- Closes the service opening behind a spin coater's solvent bay, which holds bottles, pumps and waste. It is removed only for service, and a tool is acceptable.
- Datum: the opening's centre. The opening is 360 mm wide and 480 mm high with R15 corners, in an upright polypropylene wall 8 mm thick.
- The wall has eight M5 inserts, which go right through it and are open to the bay: at x ±194 with y 0 and ±254, and at x 0 with y ±254.
- A foam ring seals the joint. It is 4 mm thick and 4 mm wide, along a rectangle of 370 x 490 mm with R20 corners, and pushes back with about 25 kPa x 6,740 mm² = 169 N.
- The cover sits outside, in a chase 80 mm deep. The cabinet's side is 232 mm from the datum.
- Solvent vapour must stay in the bay. 30 a year.

Vapour has to stay inside, so this is a blank panel with no vents, 416 x 536 mm. It laps the opening by 28 mm on every side, which gives room for the foam ring and for a row of screws outside it. The cover's screw holes therefore lie beyond the seal. The wall's inserts are open to the bay, though, so vapour can creep past the foam along the screws' threads: wrap the threads in PTFE tape each time the cover is fitted.

The foam sits in a groove 5 mm wide and 2.7 mm deep. The screws pull the panel flat against the wall, and the groove then leaves the foam squeezed by a third, however hard they are tightened. Each of the eight screws takes 169 / 8 = 21 N from the foam.

I rout it from 8 mm polypropylene sheet, which resists the solvents and keeps 5.3 mm of material under the groove. Holes of 5.5 mm give the M5 screws some play to find their inserts. Groove, holes and outline are all cut from one face, in one set-up.

The part in CadQuery (millimetres):

```python
"""Wet bay cover. The origin is level with the opening's centre, on the cover's outer face; z points toward the wall."""

import cadquery as cq

CLEAR = {3: 3.4, 4: 4.5, 5: 5.5, 6: 6.6, 12: 13, 3.5: 4, 4.2: 4.6, 4.8: 5.5}  # clearance holes by screw size
GASKET_GROOVE_W = 5
GASKET_SEAT = 2.7
WALL = 8
HATCH_W = 360
HATCH_H = 480
HATCH_LAP = 28
HATCH_SCREWS = [(i * (HATCH_W + HATCH_LAP) / 2, j * (HATCH_H + HATCH_LAP) / 2) for i in (-1, 0, 1) for j in (-1, 0, 1) if i or j]
HATCH_GASKET = (HATCH_W + 10, HATCH_H + 10, 20)


def pad(w, h, z0, z1, r):
    return (
        cq.Workplane("XY")
        .workplane(offset=z0)
        .rect(w, h)
        .extrude(z1 - z0)
        .edges("|Z")
        .fillet(r)
    )


def band(line, wide, z0, z1):
    """Along a rounded rectangle, which is given by width, height and radius."""
    w, h, r = line
    outer = pad(w + wide, h + wide, z0, z1, r + wide / 2)
    inner = pad(w - wide, h - wide, z0, z1, r - wide / 2)
    return outer.cut(inner)


def gasket_groove(line, z0):
    return band(line, GASKET_GROOVE_W, z0, z0 + GASKET_SEAT)


result = (
    pad(HATCH_W + 2 * HATCH_LAP, HATCH_H + 2 * HATCH_LAP, 0, WALL, r=10)
    .cut(
        cq.Workplane("XY")
        .pushPoints(HATCH_SCREWS)
        .circle(CLEAR[5] / 2)
        .extrude(WALL)
    )
    .cut(gasket_groove(HATCH_GASKET, WALL - GASKET_SEAT))
)
```
